- Needed: 200,000 a year, to close the electronics end of a hobby servo, clamp its circuit board and grip its cable boot.
- Datum, mm: output axis; Z up from the servo's base, X toward the motor.
- The middle case sits on it at Z 6.2: 40.6×20.2 about X 10.2. A rebate inside that case's wall starts 0.85 from the outside and is 1.2 deep. It is in four straight runs, centred on the walls: 30.4 long on the sides, 11.2 on the ends.
- Four 2 mm screws at X −7.8 and 28.2, Y ±7.8; their 3.8 heads bear at Z 1.2.
- Board's face at Z 9, edges at Y ±8.7; it is backed by ribs at X 0 and 11.5.
- Motor: X 20.5, 16 diameter to Z 3.5; solder tags to Z 1.9.
- Boot: soft neck 5.9×3.3, 1.8 long, centred on Z 4.7 in the wall at X −10.1; squeeze it about 0.15 a side.
- Dust must stay out.

A shallow tray does all three jobs. It is injection moulded in glass-filled nylon, with its outside in one mould half and everything else drawn from the other.

The floor's inner face lies at Z 1.3, which leaves 0.6 mm under the motor's tags. The side walls are 1.8 mm thick, which matches the length of the boot's neck. Lips 0.85 mm thick and 0.9 mm high enter the middle case's rebate with 0.1 mm of play a side. They locate the cover and lengthen the path for dust.

Four posts rise to Z 9 opposite the board's backing ribs, so closing the screws clamps the board without bending it. They touch only its outer 1 mm or so, which leaves the rest for components. The boot's notch is 5.6 mm wide at its foot and open at the top, so the cover slides over the boot's neck as the case closes. The bevelled underside is cut back round the screw heads.

The part in build123d (millimetres):

```python
"""Bottom cover."""

from collections import namedtuple
from functools import cache
from build123d import *

DRAFT = 0.5
LEAD_IN = 0.3
EDGE_R = 0.2
CASE_L, CASE_W, CASE_R = 40.6, 20.2, 0.9
CABLE_END = -CASE_W / 2
CASE_X = CABLE_END + CASE_L / 2
SCREW_L, SCREW_W = 36, 15.6
SCREWS = [(CASE_X + i * SCREW_L / 2, j * SCREW_W / 2) for i in (-1, 1) for j in (-1, 1)]
SCREW_HOLE = 2.2
SEAT_Z = 1.2
LOWER_SEAM = 6.2
PANEL_INSET = 0.3
HEAD_ROOM = 2.1
WALL = 1.2
COLUMN_R = 2.1
WEB_T = 1.1
LIP_T, LIP_H, LIP_PLAY, LIP_L, LIP_W = 0.85, 0.9, 0.1, 30, 10.8  # lips between the corner columns
TRAY_WALL, FLOOR_T = 2 * LIP_T + LIP_PLAY, 1.3
Mesh = namedtuple("Mesh", "module pinion wheel pressure_angle shift face thicker")
MESHES = [
    Mesh(0.3, 10, 50, 20, 0.4, 1, (0, -0.2)),
    Mesh(0.3, 12, 48, 25, 0.2, 2, (0, -0.15)),
    Mesh(0.4, 10, 35, 25, 0.2, 3.9, (0.05, -0.15)),
    Mesh(0.5, 13, 33, 25, 0.15, 4.7, (-0.1, 0.02)),
]
MIDDLE_X = MESHES[3].module * (MESHES[3].pinion + MESHES[3].wheel) / 2
BOARD_Z = 9
BOARD_POSTS = (0, MIDDLE_X)
POST_REACH = 7.6
LEAD_Z = 4.7
NECK = (5.6, 2 * (LOWER_SEAM - LEAD_Z))


def level(z, x=0, y=0):
    return Plane(origin=(x, y, z))


def disc(d, z, x=0, y=0):
    with BuildSketch(level(z, x, y)) as sketch:
        Circle(d / 2)
    return sketch.sketch


def slab(length, width, z, x=0, y=0):
    with BuildSketch(level(z, x, y)) as sketch:
        Rectangle(length, width)
    return sketch.sketch


def drafted(outline, height, angle=DRAFT, radius=0.0):
    """The outline extruded up (or down, if height is negative), drawing in by the draft angle; radius rounds its far end."""
    solids = []
    for face in outline.faces():
        with BuildPart() as body:
            extrude(face, abs(height), dir=(0, 0, height))
            draft(body.faces().filter_by(Plane.XY, reverse=True), Plane(origin=face.center(), z_dir=(0, 0, height)), angle)
            if radius:
                fillet(body.faces().sort_by(Axis.Z)[-1 if height > 0 else 0].edges(), radius)
        solids.append(body.solid())
    return solids


def case_outline(z, inset=0.0, corner=CASE_R):
    with BuildSketch(level(z, CASE_X)) as sketch:
        RectangleRounded(CASE_L - 2 * inset, CASE_W - 2 * inset, corner)
    return sketch.sketch


def room_outline(z, inset, column):
    """The case's outline less a round-cornered square at each of the four screws."""
    with BuildSketch(level(z, CASE_X)) as sketch:
        Rectangle(CASE_L - 2 * inset, CASE_W - 2 * inset)
        with GridLocations(SCREW_L + 2 * column, SCREW_W + 2 * column, 2, 2):
            RectangleRounded(4 * column, 4 * column, column, mode=Mode.SUBTRACT)
    return sketch.sketch


def lip_outline(z, inset, thickness, extra=0.0):
    """Four straight strips along the walls, between the screw columns."""
    with BuildSketch(level(z, CASE_X)) as sketch:
        with GridLocations(0, CASE_W - 2 * inset - thickness, 1, 2):
            Rectangle(LIP_L + extra, thickness)
        with GridLocations(CASE_L - 2 * inset - thickness, 0, 2, 1):
            Rectangle(thickness, LIP_W + extra)
    return sketch.sketch


def lips(z, inset):
    """The lips that locate one case piece in the next, with a lead-in on the outside."""
    with BuildPart() as strips:
        extrude(lip_outline(z, inset, LIP_T), LIP_H)
        outer = lambda e: max(abs(e.center().X - CASE_X) - CASE_L / 2, abs(e.center().Y) - CASE_W / 2) > -inset - LIP_T / 4
        chamfer(strips.edges().group_by(Axis.Z)[-1].filter_by(outer), LEAD_IN)
    return strips.part


@cache
def bottom_cover_skin():
    """A shallow tray whose bevelled underside is cut back at the corners for the screw heads."""
    with BuildPart() as skin:
        add(drafted(case_outline(LOWER_SEAM), SEAT_Z - LOWER_SEAM, 1))
        fillet(skin.faces().sort_by(Axis.Z)[0].edges(), EDGE_R)
        add(drafted(room_outline(SEAT_Z, PANEL_INSET, HEAD_ROOM), -SEAT_Z, 15))
    return skin.part


step_z = SEAT_Z + 1
post_end = CASE_W / 2 - WALL - LIP_PLAY
with BuildPart() as cover:
    add(bottom_cover_skin())
    add(drafted(room_outline(LOWER_SEAM, TRAY_WALL, COLUMN_R), step_z - LOWER_SEAM, radius=EDGE_R), mode=Mode.SUBTRACT)
    add(drafted(room_outline(step_z, TRAY_WALL + EDGE_R, HEAD_ROOM + WALL), FLOOR_T - step_z, 15), mode=Mode.SUBTRACT)
    add(lips(LOWER_SEAM, LIP_T + LIP_PLAY))
    # Posts that clamp the board against the middle case's ribs and partition
    with BuildSketch(level(FLOOR_T)):
        with Locations(*((x, side * (POST_REACH + post_end) / 2) for x in BOARD_POSTS for side in (-1, 1))):
            Rectangle(WEB_T, post_end - POST_REACH)
    extrude(amount=BOARD_Z - FLOOR_T, taper=DRAFT)
    # Notch that squeezes the boot's neck, and the screw holes
    add(drafted(slab(2 * TRAY_WALL + 1, NECK[0], LOWER_SEAM - NECK[1], CABLE_END), NECK[1] + LIP_H, -1), mode=Mode.SUBTRACT)
    for x, y in SCREWS:
        add(drafted(disc(SCREW_HOLE, SEAT_Z, x, y), LOWER_SEAM - SEAT_Z, -DRAFT), mode=Mode.SUBTRACT)

result = cover.part
```
